- Clamps a 6.5 kg battery down in a boat, and comes off by hand when the battery is changed.
- The battery's top is flat and 170 mm wide. Datum: the middle of the clamping line, on that top.
- Two upright M6 rods stand at x = ±97 mm. Each takes a spring washer and a wing nut that sweeps a 30 mm circle.
- The battery's carrying handle begins 31 mm aft of the line.
- The bar leaves through a hatch opening 252 mm wide.
- A 5 g jolt in the van lifts the battery with 320 N at the battery's own middle, 40 mm aft of the line. The battery then tips on its forward edge, 62 mm ahead of the line. Assume that it presses on the bar's middle.
- Damp air, fresh water. 60 a year.

Bending decides this part. The battery levers on its forward edge, so the bar has to hold 320 × 102 / 62, or about 530 N. With that in the middle of a 194 mm span, the moment is 25.7 N·m. A flat strip, 44 × 2 mm, would see about 880 MPa and bend for good.

Turning up both long edges of the same 2 mm sheet makes a channel 14 mm high. Its section modulus is about 200 mm³, so the stress falls to 129 MPa, under the 190 MPa or so at which 5052-H32 yields. Laser cutting and two bends need no tooling.

The channel is 44 mm wide. That leaves 40 mm between the flanges for the wing nuts to turn, and 9 mm to the carrying handle. It is 228 mm long, which covers both rods and still passes the hatch opening.

The rod holes are 7 mm, loose enough to drop the bar over both rods without lining them up carefully.

The part in build123d (millimetres):

```python
"""Battery bar."""

from build123d import *

tray_t = 2
rod_x = 97
bar_w = 44
bar_l = 228
bar_h = 14


def flange(start, end, t, height):
    """A flange bent up at one thickness' radius, to the right of the line where the flat ends."""
    start, run = Vector(start), Vector(end) - Vector(start)
    with BuildPart(mode=Mode.PRIVATE) as bent:
        with BuildSketch(Plane(start, x_dir=run.cross(Vector(0, 0, 1)), z_dir=-run)):
            with BuildLine():
                RadiusArc((0, 0), (2 * t, 2 * t), -2 * t)
                Polyline((2 * t, 2 * t), (2 * t, height), (t, height), (t, 2 * t))
                RadiusArc((t, 2 * t), (0, t), t)
                Line((0, t), (0, 0))
            make_face()
        extrude(amount=-run.length)
    return bent.part


sides = (1, -1)  # port, starboard
bar_bends = [((s * bar_l / 2, s * (bar_w / 2 - 2 * tray_t)), (-s * bar_l / 2, s * (bar_w / 2 - 2 * tray_t)), bar_h) for s in sides]


def bar_floor():
    with BuildSketch() as floor:
        Rectangle(bar_l, bar_w - 4 * tray_t)
        with Locations(*[(s * rod_x, 0) for s in sides]):
            Circle(3.5, mode=Mode.SUBTRACT)
    return floor.sketch


with BuildPart() as bar:
    extrude(bar_floor(), tray_t, dir=(0, 0, 1))
    for start, end, height in bar_bends:
        add(flange(start, end, tray_t, height))

result = bar.part
```
